A robot's lower arm is balanced by compression springs, and this part houses them. It swings on two 40 mm pins in walls 302 mm apart; each pin runs in a flanged bush, 46 mm outside and 20 long, with a 3 mm flange. Count lengths from the pins' axis. When the arm leans right back, a motor comes to 141 mm from the housing's own axis, at about +210 mm.

The outer spring and its piston are 236 mm in diameter and must not touch the housing. The piston's back comes to -251 mm. At +270 mm a lid closes the mouth, with a 250 mm spigot 6 deep and eight M10 screws on a 269 mm circle. The springs push on the lid with up to 34 kN while the rod pulls the piston toward it. For assembly, two M8 jack screws, 160 mm apart, hold the piston from behind against 12 kN. The air inside must be able to escape. 400 a year, in clay dust.

The shape is a deep pot with ears, and at 400 a year that is a sand casting round one core. Ductile iron takes the pull and holds threads.

The bore stays as cast at 246 mm, 5 clear of the spring all round. Apart from drilled and tapped holes, only the mouth and the two bush seats are machined. The 12 mm wall is there for casting and stiffness: 34 kN over its ring are only 34,000 / (π x 258 x 12) = 3.5 MPa.

The force enters at the lid and leaves at the pins, 17 kN each. A band 5 mm proud carries the bosses there, whose faces stand 292 mm apart; with the bush flanges that leaves 2 mm a side between the walls. The flange at the mouth is 292 mm across, just enough for the screws.

The bottom is 14 mm thick and 5 mm behind the piston. Its two M8 threads go right through: they take the jack screws at assembly, and let the can breathe afterwards.

One hazard stands. Even with the piston right back, the springs push on the lid with 12 kN, and the outer one is still 158 mm short of its free length: whoever undoes the lid's screws outside a press has it thrown at him. So the can carries a lasting label, 100 x 50 mm, on its side next to the flange: "Springs under 12 to 34 kN. Open only in a press." It is a polyester foil, printed on its back so that clay dust can't rub the words off. It is stuck on the paint from +170 to +220 mm, on the side away from the motor, where it faces up.

CAD program (FreeCAD, mm):

```python
"""Balancer can."""

import math
import FreeCAD as App
import Part
from FreeCAD import Vector

DRAFT = 1
WALL = 12
LEAD_IN = 1
CLAMPING_HOLE = 6.6  # holds a casting on the machine's table
PITCH = {3: 0.5, 4: 0.7, 5: 0.8, 6: 1, 8: 1.25, 10: 1.5, 12: 1.75, 16: 2, 20: 2.5, 24: 3}
TAP_DRILL = {3: 2.5, 4: 3.3, 5: 4.2, 6: 5, 8: 6.8, 10: 8.5, 12: 10.2, 16: 14, 20: 17.5, 24: 21}
CAN_D, CAN_HALF, CAN_FLANGE, CAN_CIRCLE, CAN_BOSS, CAN_BAND = 270, 270, 292, 269, 146, (5, 48)
CAN_RIM, CAN_TAPER = 24, 17  # the flange is short, so that it passes the motor when the arm leans back
BALANCER_ROD = 40
BALANCER_BUSH = 46
UP = Vector(0, 0, 1)
DOWN = Vector(0, 0, -1)


def ring(circle, count, start, z):
    angles = [math.radians(start + 360 * k / count) for k in range(count)]
    return [Vector(circle / 2 * math.cos(a), circle / 2 * math.sin(a), z) for a in angles]


def outline(spots):
    """A closed face of lines and tangent arcs in the XZ plane. Each spot is a corner (r, z, radius)."""
    corners = [Vector(r, 0, z) for r, z, _ in spots]
    bends = []
    for k, corner in enumerate(corners):
        radius = spots[k][2]
        if not radius:
            bends.append((corner, corner, corner))
            continue
        back = (corners[k - 1] - corner).normalize()
        ahead = (corners[(k + 1) % len(corners)] - corner).normalize()
        half = back.getAngle(ahead) / 2
        reach = radius / math.tan(half)
        middle = corner + (back + ahead).normalize() * (radius / math.sin(half) - radius)
        bends.append((corner + back * reach, middle, corner + ahead * reach))
    edges = []
    for k, (start, middle, end) in enumerate(bends):
        if spots[k][2]:
            edges.append(Part.Arc(start, middle, end).toShape())
        edges.append(Part.LineSegment(end, bends[(k + 1) % len(bends)][0]).toShape())
    return Part.Face(Part.Wire(edges))


def turned(spots):
    return outline(spots).revolve(Vector(0, 0, 0), UP, 360)


def boss(place, way, d, depth):
    """A drafted round boss whose top face lies at a place."""
    foot = d / 2 + depth * math.tan(math.radians(DRAFT))
    return Part.makeCone(foot, d / 2, depth, place - way * depth, way)


def seat(place, way, d, depth):
    """A bore with a lead-in, cut from a place along a way."""
    return [Part.makeCylinder(d / 2, depth, place, way),
            Part.makeCone(d / 2 + LEAD_IN, d / 2, LEAD_IN, place, way)]


def tap(place, way, d, depth):
    """A threaded hole and the deeper core drilled for it."""
    return [Part.makeCylinder(d / 2, depth, place, way),
            Part.makeCylinder(TAP_DRILL[d] / 2, depth + 3 * PITCH[d], place, way)]


CAN_BORE = CAN_D - 2 * WALL
SIDES = [Vector(0, 1, 0), Vector(0, -1, 0)]
LID_SCREWS = ring(CAN_CIRCLE, 8, 22.5, CAN_HALF)
CAN_CLAMPING, CAN_END_CLAMPING = [(0, -150), (0, 150)], [(-80, 0), (80, 0)]


def can_casting():
    r, (proud, half) = CAN_D / 2, CAN_BAND
    band = [(r, -half - 2 * proud, 8), (r + proud, -half, 8), (r + proud, half, 8), (r, half + 2 * proud, 8)]  # it carries the trunnions
    can = turned([(0, -CAN_HALF, 0), (r, -CAN_HALF, 22), *band, (r, CAN_HALF - CAN_RIM - CAN_TAPER, 20),
                  (CAN_FLANGE / 2, CAN_HALF - CAN_RIM, 10), (CAN_FLANGE / 2, CAN_HALF, 0), (0, CAN_HALF, 0)])
    can = can.fuse([boss(side * CAN_BOSS, side, 2 * BALANCER_ROD, 22) for side in SIDES])
    bore = turned([(0, WALL + 2 - CAN_HALF, 0), (CAN_BORE / 2, WALL + 2 - CAN_HALF, 8),
                   (CAN_BORE / 2, CAN_HALF, 0), (0, CAN_HALF, 0)])
    return can.cut(bore).removeSplitter()


# After painting, a warning label of 100 x 50 is stuck on round x = -135, from z = 170 to 220: the springs would throw the lid
casting = can_casting()

cuts = seat(Vector(0, 0, CAN_HALF), DOWN, CAN_BORE + 4, 8)
for screw in LID_SCREWS:
    cuts += tap(screw, DOWN, 10, 22)
for side in SIDES:
    cuts += seat(side * CAN_BOSS, side * -1, BALANCER_BUSH, CAN_BOSS - CAN_BORE / 2 + 6)
# it breathes through these; jack screws in them hold the piston while the rod is pinned
for x, y in CAN_END_CLAMPING:
    cuts.append(Part.makeCylinder(8 / 2, WALL + 4, Vector(x, y, -CAN_HALF), UP))
for x, z in CAN_CLAMPING:
    for side in SIDES:
        start = Vector(x, 0, z) + side * (CAN_D / 2 + 1)
        cuts.append(Part.makeCylinder(CLAMPING_HOLE / 2, WALL + 5, start, side * -1))

result = casting.cut(cuts).removeSplitter()
Part.show(result)
```
